A pool robot's filter tray slides in from astern under a flat roof, between two floats. Design the guide that carries it on each side.

Sizes are in mm from the tray's centre plane and the roof's underside:

- The tray's rim is 2.5 thick, its top 3 below the roof and its edge at 89.5. The tray's side wall is at 85.
- The float's wall is at 93.5.
- Pilot holes for 2.9 screws are in the roof at 77, three in a row, 115 apart.
- The rim's guided length is 262. Ahead of it the rim's nose widens from 84 to 89.5 over 14. Behind it a step out to 92 must stop against the guide's after end, 146 behind the middle screw.
- The owner pushes the tray in half blind, up to 5 too low and 3 to one side.
- Tray and wet leaves weigh up to 10 N.
- Chlorinated water. 60,000 a year, left and right together.

The rim needs support from below, a limit above and a guide at its side, which makes a channel. Its slot is 3.5 mm high for a 2.5 mm rim, and its back leaves 0.5 mm beside the rim. That is loose enough to slide with grit in it. The ledge reaches under the rim by 4 mm and stops 0.5 mm short of the tray's wall.

The top flange is 20 mm wide, so that it covers the screws, which stand well inboard of the channel. Walls are 2 mm, but draft thins the flange to 1.6 mm at its edge, and to 1.3 mm at the mouths, where its underside also rises by 0.5 mm.

At the end the channel opens over 24 mm into a funnel. Its floor drops by 6 mm, for a tray held too low, and the ledge's edge draws back by 3.5 mm, so that the tray's wall passes it when held to one side. The back stays straight, because the rim's step stops on its end; there the rim's tapered nose leads the tray in. I put the same funnel at the other end, where nothing enters. The rail is then symmetrical about its middle, and one moulding turned end for end serves both sides.

It is 292 mm long, injection moulded in ASA and pulled across the channel. One slide carries the pins for the screw holes.

CAD program (CadQuery, mm):

```python
"""Rail. A channel with a funnel at either end, so that one moulding serves both sides.
x = 0 is its back, 92 from the tray's centre plane, and x runs outward; y = 0 is its middle screw and z = 0 the roof's underside."""

import math
import cadquery as cq

DRAFT = math.tan(math.radians(0.6))  # on the flange and the ledge
RAIL_Y, RAIL_X, RAIL_T, RAIL_SLOT = (-116, 176), (72, 85.5, 92), 2, 3.5  # places in the robot, x from the tray's centre plane: the rail's ends; the top flange's edge, the ledge's edge and the back
FUNNEL_L, FUNNEL = 24, (0.5, 6, 3.5)  # at a mouth the flange's underside rises, the floor drops and the ledge's edge draws back by so much
RAIL_SCREW_X, RAIL_SCREW_PITCH = 77, 115
RAIL_SCREWS_Y = [sum(RAIL_Y) / 2 + k * RAIL_SCREW_PITCH for k in (-1, 0, 1)]
RAIL_HOLES, RAIL_HOLE_D = [(RAIL_SCREW_X - RAIL_X[2], y - sum(RAIL_Y) / 2) for y in RAIL_SCREWS_Y], 3.2


half, inner = (RAIL_Y[1] - RAIL_Y[0]) / 2, -RAIL_T
sections = []
for y, mouth in ((-half, 1), (FUNNEL_L - half, 0), (half - FUNNEL_L, 0), (half, 1)):
    up, down, aside = [mouth * size for size in FUNNEL]
    flange, ledge, floor = RAIL_X[0] - RAIL_X[2] + 10 * mouth, RAIL_X[1] - RAIL_X[2] + aside, -RAIL_T - RAIL_SLOT - down
    profile = [(flange, DRAFT * flange), (flange, up - RAIL_T - DRAFT * (flange - inner)), (inner, up - RAIL_T), (inner, floor), (ledge, floor + DRAFT * (ledge - inner)),
               (ledge, floor - RAIL_T - DRAFT * ledge), (0, floor - RAIL_T), (0, 0)]
    sections.append(cq.Wire.makePolygon([cq.Vector(x, y, z) for x, z in profile], close=True))

rail = cq.Workplane(obj=cq.Solid.makeLoft(sections, True))
holes = cq.Workplane("XY").pushPoints(RAIL_HOLES).circle(RAIL_HOLE_D / 2).extrude(-RAIL_T)

result = rail.cut(holes)
```
